The overload trip of a 16 A breaker is a heated bimetal strip, and each unit's trip point has to be set by a screw. This part carries the strip and the screw. We need 500,000 a year.

- Datum: the screw's axis, and the underside of a fixed steel foot above it. The foot is 6 mm wide and flat from 2.5 mm behind the axis to 13.7 mm forward. Its middle line lies 0.65 mm off the axis, on the lead's side.
- The part hangs from the front of that foot. The M2 x 5 screw is turned from below and its tip bears on the foot.
- The bimetal, 4.4 mm wide, runs forward from 2.5 mm ahead of the axis, its top face 3.5 mm below the foot and its middle line 0.4 mm off the axis, away from the lead. It needs at least 4 mm of flat for its weld.
- A 2 mm2 lead joins 1.7 mm behind the axis, 2.6 mm to one side. The 16 A flows from bimetal to lead.
- The setting must not drift when the plastic case warms.

To keep plastic out of the setting, the screw works between two pieces of steel. The bracket is welded to the foot at its front end only. The screw at its other end pushes the two apart and so tilts the bimetal. The springback of the steel holds the screw's tip on the foot.

I stamp it from 1 mm DC01, 6 mm wide to match the foot, and nickel-plate it. A step brings the long arm down, leaving 2.5 mm of space under the foot. With the 1 mm thickness, that puts the bimetal at its 3.5 mm. The arm's underside gives 4.4 mm of flat for the weld.

The M2 hole is tapped straight into the strip, 2.5 turns at 0.4 mm pitch, so no nut is needed. One turn should move the bimetal's working end by about 0.8 mm, an estimate to be tested.

The current passes the hole on its way to the lead. There 4 mm2 of steel remain, or 4 A/mm2, over only a few millimetres.

The part in OpenSCAD (millimetres):

```openscad
// Bimetal bracket. Welded under the fixed steel foot, on which its screw bears: the setting is held by steel alone.
// x runs forward, y up, and z from the strip's middle, away from the lead.
// The screw's axis is at x = 13.5, z = 0.65; the foot's underside is at y = 28.

$fn = 96;

POLE = 4.15;
RUNNER_T = 1;
RUNNER_W = 6;
RUNNER_R = 0.8;
FOOT_X = 11;
FOOT_Y = 28.5;
BRACKET_Y = 25;
BRACKET = [[27, FOOT_Y - RUNNER_T], [23.2, FOOT_Y - RUNNER_T], [21, BRACKET_Y], [FOOT_X, BRACKET_Y]];
ADJUST = [13.5, FOOT_Y - RUNNER_T / 2, 4.8];
ADJUST_D = 2;

BEND_STEPS = 24;

function way(a, b) = (b - a) / norm(b - a);
function left(v) = [-v.y, v.x];

// The arc of one bend, at this distance to the left of the path; r is the path's own radius.
function bend(point, before, after, side, r) =
    let (
        turn = atan2(cross(before, after), before * after),
        s = sign(turn),
        start = atan2(before.y, before.x),
        centre = point + left(before + after) * s * r / (1 + before * after)
    )
    [for (i = [0:BEND_STEPS])
        let (a = start + turn * i / BEND_STEPS)
        centre - s * (r - s * side) * [-sin(a), cos(a)]];

// One edge of a strip, from the path's start to its end.
function edge(path, side, r) =
    let (n = len(path) - 1)
    [
        path[0] + left(way(path[0], path[1])) * side,
        for (i = [1:n - 1])
            each bend(path[i], way(path[i - 1], path[i]), way(path[i], path[i + 1]), side, r),
        path[n] + left(way(path[n - 1], path[n])) * side
    ];

function reversed(points) = [for (i = [len(points) - 1:-1:0]) points[i]];

// A strip or rib seen on edge, with this radius inside its bends.
module band(path, thickness, radius = 0.2) {
    r = radius + thickness / 2;
    polygon(concat(edge(path, -thickness / 2, r), reversed(edge(path, thickness / 2, r))));
}

module strip(path, thickness, width, radius = 0) {
    linear_extrude(width, center = true)
        band(path, thickness, radius);
}

difference() {
    strip(BRACKET, RUNNER_T, RUNNER_W, RUNNER_R);
    translate([ADJUST.x, BRACKET_Y, ADJUST.z - POLE])
        rotate([90, 0, 0])
            cylinder(d = ADJUST_D, h = 2 * RUNNER_T, center = true);
}
```
